- Carries a propeller motor on a wooden firewall. Depots change motors often, from the front, with a hex key.
- Datum: motor axis, on the motor's mounting face.
- Motor: base 38 in diameter with M3 threads 6 deep, 12.5 to each side and 9.5 above and below. The rotating can is 42 across. Leads leave the base from 14 below the axis downward, 13 wide. The shaft ends 2.5 behind the face, with a clip 9 across.
- Firewall: M3 nuts on a 37 square, and a central opening of 33 for screw heads.
- Screws for both: M3 × 8.
- Loads: thrust 28 N, torque 0.75 N m, 9 N of weight 30 ahead of the face at 3.8 g; now and then a propeller strike.
- Open to rain and motor heat. Yearly need: 4,000.

The motor's own screws can't be reached once it is on the firewall, so the plate goes onto the motor first and is then screwed on from the front. The outer screws lie 26 from the axis. Their heads clear the can by 2.4, so a hex key passes.

A flat cross gives this with little metal: a 34 hub and four arms 10 wide. It is laser-cut from 3 mm aluminium 5052, which resists rain, carries heat from the base and bends before it breaks in a strike. Tumbling takes off the burr.

Thrust and weight put about 11 N on the worst screw, 9 outside the hub. On an arm's 15 mm³ that is 7 MPa.

The 10 hole clears the clip, and the thickness hides the shaft's end. The hub is cut flat 14 below the axis, where the leads come out. With 3 of plate, an M3 × 8 screw gets 5 of thread in the motor.

CAD program (OpenSCAD, mm):

```openscad
// Motor plate. Its firewall side is z = 0, the motor's mounting face z = 3; +y is up.

$fn = 96;

M3_CLEAR = 3.4;
SIDES = [1, -1];  // the cross's two diagonals
MOUNT_SQUARE = 37;
CROSS_HUB = 34;
CROSS_ARM = 10;
CROSS = 3;
MOTOR_HOLES = [[12.5, 0], [-12.5, 0], [0, 9.5], [0, -9.5]];  // 19 x 25 M3 motor face

module hub() {
    difference() {
        circle(d = CROSS_HUB);
        translate([-CROSS_HUB / 2, -14 - CROSS_HUB])  // clears the motor's leads
            square(CROSS_HUB);
    }
}

module arm(side) {
    hull()
        for (end = [-1, 1])
            translate([end, end * side] * MOUNT_SQUARE / 2)
                circle(d = CROSS_ARM);
}

linear_extrude(CROSS)
    difference() {
        union() {
            hub();
            for (side = SIDES)
                arm(side);
        }
        circle(5);
        for (p = MOTOR_HOLES)
            translate(p)
                circle(d = M3_CLEAR);
        for (x = [-1, 1], y = [-1, 1])
            translate([x, y] * MOUNT_SQUARE / 2)
                circle(d = M3_CLEAR);
    }
```
